Design the robot's front right nose corner; the same part fits the rear left. 100 a year. x is forward of the drive axle, y left of the centre line, z above the floor.

Neighbours: bumper below, top z = 75, faces at x = 800 and y = -409, corner radius 70. Next shell from y = -312. Side panel ends at x = 660.5, face y = -408. Roof parts start at z = 176. A frame wall has its front at x = 722 and its outer edge at y = -363. Screws of 4 mm come up through the floor plate (top z = 40) at (735, -340) and (700, -372).

It carries a 22 mm stop button facing sideways at x = 698, z = 152, whose head stands 40 mm out from its legend plate (36 x 46, 1 mm thick) and must stay inside y = -410, and an M16 range sensor facing forward at y = -328, z = 106, with its lens behind the nose face. A scanner looks across above z = 126, ahead of the wall. Allow a fist on the button.

Screws from below, a sensor from the front and a button from the side mean three directions of holes plus a niche. A mould would need slides for them, and 100 pieces a year wouldn't pay for it. Printed in PA12 powder and painted, the shape costs nothing extra.

Most walls are 4 mm. Ahead of the frame wall the top stays at z = 126, under the scanner's view. Behind that, a niche wall rises to 175.5 with the button's 22.3 mm hole. Its face is at y = -368, so on its 1 mm plate the 40 mm head ends at y = -409, inside the limit of -410. Below the button the top slopes from z = 126 down to 105 at the outer edge, which leaves room for the hand.

The sensor sits in a cup 7 mm deep. Two 12 mm pillars reach down to the floor plate, each with a 3.3 mm pilot for a thread-forming screw. The one at (700, -372) stands under the sloping top, right under the button, where the fist lands. With a flat end at z = 119 only its outer half would be joined, as the wall's underside rises from z = 116 to 122 over it. So it has a 14 mm square head, slanted with the slope from z = 117.5 at its outer side to 124.5 at its inner side, and all of it runs at least 2 mm into the wall.

The part in build123d (millimetres):

```python
"""Right corner cover. hand 1: front right and rear left; -1: the other two."""

from collections import namedtuple
from build123d import *

LENGTH, WIDTH, HEIGHT = 1612, 830, 200
BELLY, BUMPER_TOP, NOSE_TOP, BROW_Z = 30, 75, 126, 176
DECK_Y = 403
DECK_END = 676
GAP = 0.5  # width of a seam
SKIN_Y, SKIN_T, SHELL_T, PANEL_ENDS = 408, 5, 3, (-551, 661)
GROOVE_Z = (75, 105)
GROOVE_END = 580
GROOVE_DEEP = 58
NOSE_X, NOSE_R, NOSE_SEAMS, NOTCH_X, SLOPE_Z = 798, 68, (160, 312), 666, 105
BROW_Y = 368
BAND_END = 631
BAND_GAP = 9
STRIP_HOOK = 683
STOP_X, STOP_Z, STOP_WALL = 698, 152, 4
CORNER_LENS_AT = (328, 106)
LENS_SINK = 7
SIDE_SCANNER = (329, -350)
BASE_T = 10
FLOOR = BELLY + BASE_T
MEMBER_END = 716
SIDE_END = 655
WALL_T = 6
PANEL_SCREW_ZS = (46, 167)
PANEL_SCREW_XS = (-610, -531, -215, -175, 203, 243, 531, 610)
PILLAR_X, PILLAR_D = 735, 12
PILLARS = {"middle": [(PILLAR_X, -90), (PILLAR_X, 146)], "lamp": [(PILLAR_X, -180), (PILLAR_X, -290)], "corner": [(PILLAR_X, -340), (700, -372)]}
X, Y, Z = Vector(1, 0, 0), Vector(0, 1, 0), Vector(0, 0, 1)
LOW = (Align.CENTER, Align.CENTER, Align.MIN)
CUT = Mode.SUBTRACT
PITCH = {3: 0.5, 4: 0.7, 5: 0.8, 6: 1, 8: 1.25, 10: 1.5}
CLEAR = {3: 3.4, 4: 4.5, 5: 5.5, 6: 6.6, 8: 9, 10: 11, 12: 13.5}
Drilled = namedtuple("Drilled", "at along d depth through tap sink ream pitch", defaults=(0, 0, False, 0))


def level(points, z):
    return [(x, y, z) for x, y in points]


def sunk(m, points, depth, along=-Z, d=0):
    """Holes for ISO 10642 heads."""
    return [Drilled(Vector(p), along, d or CLEAR[m], depth, True, sink=2.24 * m) for p in points]


def rect(x0, x1, y0, y1, r=0, mode=Mode.ADD):
    with Locations(((x0 + x1) / 2, (y0 + y1) / 2)):
        RectangleRounded(abs(x1 - x0), abs(y1 - y0), r, mode=mode) if r else Rectangle(abs(x1 - x0), abs(y1 - y0), mode=mode)


def outline(points, mode=Mode.ADD):
    area = sum(a[0] * b[1] - a[1] * b[0] for a, b in zip(points, [*points[1:], points[0]]))
    Polygon(*(points if area > 0 else points[::-1]), align=None, mode=mode)


def box(x0, x1, y0, y1, z0, z1, mode=Mode.ADD):
    with Locations(((x0 + x1) / 2, (y0 + y1) / 2, (z0 + z1) / 2)):
        Box(abs(x1 - x0), abs(y1 - y0), abs(z1 - z0), mode=mode)


def rods(d, points, length, along=Z, mode=Mode.ADD):
    with Locations(*[Location(Plane(p, z_dir=along)) for p in points]):
        Cylinder(d / 2, length, align=LOW, mode=mode)


def drill(holes):
    """A blind hole ends in the drill's point; a blind thread is drilled three pitches deeper."""
    tools = []
    for h in holes:
        r, core = (h.tap or h.d) / 2, h.d / 2
        end = h.depth + (3 * PITCH[h.tap] if h.tap and not h.through else 0)
        mouth = [(h.sink / 2, 0), (r, h.sink / 2 - r)] if h.sink else [(r, 0)]
        floor = [(0, end)] if h.through else [*([(core, h.depth), (core, end)] if h.tap else []), (0, end + 0.6 * core)]
        section = Face(Wire.make_polygon([(u, 0, v) for u, v in [(0, 0), *mouth, (r, h.depth), *floor]]))
        tools.append(Plane(h.at, z_dir=h.along) * Solid.revolve(section, 360, Axis.Z))
    add(tools, mode=CUT)


PANEL_HOLE = 22.3
PILOT_4 = 3.3
HEAD_W, HEAD_Z = 14, 110  # the square head of the pillar under the slope: its width, and where it starts


def groove_plan(apex):
    """The side scanner's field of view: a V that runs out at both ends."""
    with BuildSketch() as plan:
        outline([(-GROOVE_END, -SKIN_Y), (apex, -SKIN_Y + GROOVE_DEEP), (GROOVE_END, -SKIN_Y), (GROOVE_END, -SKIN_Y - 5), (-GROOVE_END, -SKIN_Y - 5)])
    return plan.sketch


def pillars(points):
    """They stand on the base plate, and are screwed from below."""
    for x, y in points:
        rods(PILLAR_D, [(x, y, FLOOR)], NOSE_TOP - FLOOR - (1 if abs(y) < BROW_Y else 7))
    rods(PILOT_4, level(points, FLOOR), 16, mode=CUT)


def lens_cup(y, z):
    rods(30, [(NOSE_X - 1, y, z)], LENS_SINK + SHELL_T - 1, -X)
    rods(24, [(NOSE_X + 1, y, z)], LENS_SINK + 1, -X, CUT)
    rods(16.5, [(NOSE_X, y, z)], 20, -X, CUT)


def nose_corner(inset):
    """The rounded corner of the nose, whose top falls away under the stop button."""
    with BuildPart() as corner:
        with BuildSketch(Plane.XY.offset(BUMPER_TOP + 1 - inset)) as plan:
            rect(NOTCH_X - 2 - inset, NOSE_X - inset, -SKIN_Y + inset, -NOSE_SEAMS[1] - GAP / 2 + inset)
            fillet(plan.vertices().group_by(Axis.X)[-1].sort_by(Axis.Y)[0], NOSE_R - inset)
        extrude(amount=NOSE_TOP - BUMPER_TOP - 1)
        with BuildSketch(Plane.YZ):
            outline([(-BROW_Y + 2, NOSE_TOP - inset), (-SKIN_Y, SLOPE_Z - inset), (-SKIN_Y, NOSE_TOP)])
        extrude(amount=LENGTH, mode=CUT)
    return corner.part


hand = 1

wall = MEMBER_END + WALL_T + GAP
with BuildPart() as cover:
    add(nose_corner(0))
    with BuildSketch(Plane.XY.offset(SLOPE_Z - 5)):  # the niche of the stop button
        outline([(NOTCH_X, -SKIN_Y), (STRIP_HOOK - 4, -BROW_Y), (wall, -BROW_Y), (wall, -BROW_Y + STOP_WALL), (DECK_END, -BROW_Y + STOP_WALL), (NOTCH_X - 5, -DECK_Y), (NOTCH_X - 5, -SKIN_Y)])
    extrude(amount=BROW_Z - GAP - SLOPE_Z + 5)
    add(nose_corner(STOP_WALL), mode=CUT)
    box(SIDE_END, wall, -BROW_Y + STOP_WALL, 0, BELLY, HEIGHT, CUT)
    box(PANEL_ENDS[1] if hand > 0 else -PANEL_ENDS[0], NOTCH_X - 1, -SKIN_Y, -DECK_Y, BELLY, BROW_Z - GAP)
    if hand < 0:  # it goes on to the side panel, and the groove runs out in it
        extrude(Pos(Z=GROOVE_Z[0]) * groove_plan(-SIDE_SCANNER[0]), GROOVE_Z[1] - GROOVE_Z[0], mode=CUT)
        drill(sunk(4, [(-PANEL_SCREW_XS[0], -SKIN_Y, z) for z in PANEL_SCREW_ZS], SKIN_T, Y))
    box(BAND_END - BAND_GAP, NOSE_X, -WIDTH, 0, 0, BUMPER_TOP + 1, CUT)
    rods(PANEL_HOLE, [(STOP_X, -BROW_Y, STOP_Z)], STOP_WALL, Y, CUT)
    pillars(PILLARS["corner"])
    x, y = PILLARS["corner"][1]
    with BuildSketch(Plane.YZ.offset(x - HEAD_W / 2)):  # the head slants with the top, 1 in 2, and ends halfway into its wall
        outline([(v, SLOPE_Z + (v + SKIN_Y - STOP_WALL) / 2) for v in (y - HEAD_W / 2, y + HEAD_W / 2)] + [(y + HEAD_W / 2, HEAD_Z), (y - HEAD_W / 2, HEAD_Z)])
    extrude(amount=HEAD_W)
    lens_cup(-CORNER_LENS_AT[0], CORNER_LENS_AT[1])
    if hand < 0:
        mirror(about=Plane.XZ, mode=Mode.REPLACE)

result = cover.part
```
